- Holds a depth camera beside a robot's gripper, so that it sees the finger tips.
- Datum: the arm's tool face and its axis, z outward.
- Tool face: 63 mm across, recess 31.5 mm, four M6 on a 50 mm circle, a 6 mm dowel on that circle at 45°.
- The gripper's base, 68 mm across, clamps on top. Its 31.46 mm spigot must reach the recess.
- Fingers: tips at z 184; they sweep a radius of 45 mm.
- Camera: 90 x 25 x 25 mm, 0.08 kg. Two M3 in its back, 45 mm apart. A plug leaves the back 31 to 39 mm from the middle.
- Motion: quick arm moves, knocks from twigs.
- 20 a year.

Clamping the bracket between arm and gripper needs no screws of its own there. It starts as a 68 mm disc with a 31.9 mm hole for the spigot, four 6.6 mm holes and a reamed one for the dowel, which sets the camera's direction.

A 20 mm wide stem leads out and bends up by 20° at 58 mm. The camera then sits about 84 mm from the axis, clear of the fingers, and its line of sight crosses the axis some 60 mm beyond the tips, so tips and fruit are both in view.

The cross bar is 59 mm long, which holds both M3 screws and ends 1.5 mm short of the plug.

The sheet is 4.76 mm, to stay steady when twigs hit it. I choose 5052-H32, because it takes the 6.5 mm bend without cracking; 6061-T6 might not. It is laser cut, bent and drilled.

The part in build123d (millimetres):

```python
"""Camera bracket."""

from collections import defaultdict, namedtuple
from math import cos, radians, sin
from build123d import *

LUG_T = 4.76
PITCH = {2: 0.4, 2.5: 0.45, 3: 0.5, 4: 0.7, 5: 0.8, 6: 1, 8: 1.25, 10: 1.5, 12: 1.5, 16: 1.5}
CLEAR = {2: 2.4, 2.5: 2.9, 3: 3.4, 4: 4.5, 5: 5.5, 6: 6.6, 8: 9, 10: 11}
TOOL_PCD = 50
TOOL_RECESS = 31.5
CAMERA_PITCH = 45
CAMERA_BEND_X, CAMERA_REACH, CAMERA_TILT = 58, 29, 20  # it looks at the finger tips
ADAPTER_R = 34
Bore = namedtuple("Bore", "at way d depth kind sink pocket blind", defaults=("drill", 0, None, False))
UP, DOWN = (0, 0, 1), (0, 0, -1)
ON_FLOOR = (Align.CENTER, Align.CENTER, Align.MIN)
CUT = Mode.SUBTRACT


def polar(r, turn):
    return r * cos(radians(turn)), r * sin(radians(turn))


def circle_of(pcd, count, first=0):
    return [polar(pcd / 2, first + 360 * k / count) for k in range(count)]


def level(points, z):
    return [(x, y, z) for x, y in points]


def plain(points, way, d, depth, **more):
    return [Bore(tuple(p), tuple(way), d, depth, **more) for p in points]


def clear(points, way, m, depth):
    return plain(points, way, CLEAR[m], depth)


def reamed(points, way, d, depth, blind=False):
    return plain(points, way, d, depth, kind="ream", blind=blind)


def drill(bores):
    """Cuts holes into the part being built. A blind thread has three more pitches of core hole."""
    alike = defaultdict(list)
    for b in bores:
        alike[b._replace(at=None, way=None)].append(Plane(b.at, z_dir=b.way).location)
    for b, mouths in alike.items():
        r, wide = b.d / 2, b.pocket[0] / 2 if b.pocket else max(b.sink, b.d) / 2
        wall = [(wide, -0.6)] + ([(wide, b.pocket[1]), (r, b.pocket[1])] if b.pocket else [(wide, 0), (r, wide - r)] if b.sink else [])
        wall.append((r, b.depth + (0 if b.blind else 0.3)))
        if b.blind and b.kind != "drill":
            core, more = (r - PITCH[b.d] / 2, 3 * PITCH[b.d]) if b.kind == "tap" else (r - 0.1, 1)
            wall += [(core, b.depth), (core, b.depth + more)]
        tool = Solid.revolve(outline([(0, -0.6), *wall, (0, wall[-1][1])], Plane.XZ), 360, Axis.Z)
        with Locations(*mouths):
            add(tool, mode=CUT)


def outline(points, plane=Plane.XY):
    """A face through the points; corners given as (u, v, r) are rounded to r."""
    face = Face(Wire.make_polygon([p[:2] for p in points]))
    for p in points:
        if len(p) == 3:
            face = face.fillet_2d(p[2], [face.vertices().sort_by_distance((*p[:2], 0))[0]])
    return plane * (face if face.normal_at().Z > 0 else -face)


def strip(middle, t, plane, r=None):
    """The section of sheet bent along a middle line, with an inside radius of one thickness unless r is given."""
    line, sides = [Vector(p) for p in middle], {1: [], -1: []}
    runs = [(b - a).normalized() for a, b in zip(line, line[1:])]
    for k, p in enumerate(line):
        a, b = runs[max(k - 1, 0)], runs[min(k, len(runs) - 1)]
        mitre = Vector(-a.Y - b.Y, a.X + b.X) / (1 + a.dot(b))
        for s, side in sides.items():
            q, bend = p + mitre * (s * t / 2), a.cross(b).Z
            side.append((q.X, q.Y) if abs(bend) < 1e-9 else (q.X, q.Y, (r or t) + (0 if bend * s > 0 else t)))
    return outline(sides[1] + sides[-1][::-1], plane)


def across_y(y):
    """Sketches in x and z; extrudes toward -y."""
    return Plane.XZ.offset(-y)


def both(half, middle=0):
    return middle - half, middle + half


def ring_profile(inner, outer, z0, z1, c=None):
    return [(r, z, c) if c and r else (r, z) for r, z in ((inner, z0), (outer, z0), (outer, z1), (inner, z1))]


TOOL_POINTS = circle_of(TOOL_PCD, 4)
TOOL_DOWEL = polar(TOOL_PCD / 2, 45)
CAMERA_KNEE = Pos(CAMERA_BEND_X, 0, LUG_T / 2) * Rot(0, -CAMERA_TILT, 0)
CAMERA_SEAT = Plane(CAMERA_KNEE * Pos(CAMERA_REACH, 0, LUG_T / 2))
CAMERA_POINTS = [(0, y) for y in both(CAMERA_PITCH / 2)]
CAMERA_BRACKET_HOLES = reamed([(*TOOL_DOWEL, LUG_T)], DOWN, 6.02, LUG_T) + clear([CAMERA_SEAT.from_local_coords(p) for p in CAMERA_POINTS], -CAMERA_SEAT.z_dir, 3, LUG_T)

stem, bar, end = 10, (9, CAMERA_PITCH / 2 + 7), (CAMERA_KNEE * Pos(CAMERA_REACH, 0, 0)).position
with BuildPart() as bracket:
    Cylinder(ADAPTER_R, LUG_T, align=ON_FLOOR)
    extrude(strip([(0, LUG_T / 2), (CAMERA_BEND_X, LUG_T / 2), (end.X, end.Z)], LUG_T, across_y(stem), 6.5), 2 * stem)
    extrude(outline(ring_profile(*both(bar[0]), *both(bar[1]), 4), CAMERA_SEAT), -LUG_T)
    Hole(TOOL_RECESS / 2 + 0.2)
    drill(clear(level(TOOL_POINTS, 0), UP, 6, LUG_T) + CAMERA_BRACKET_HOLES)

result = bracket.part
```
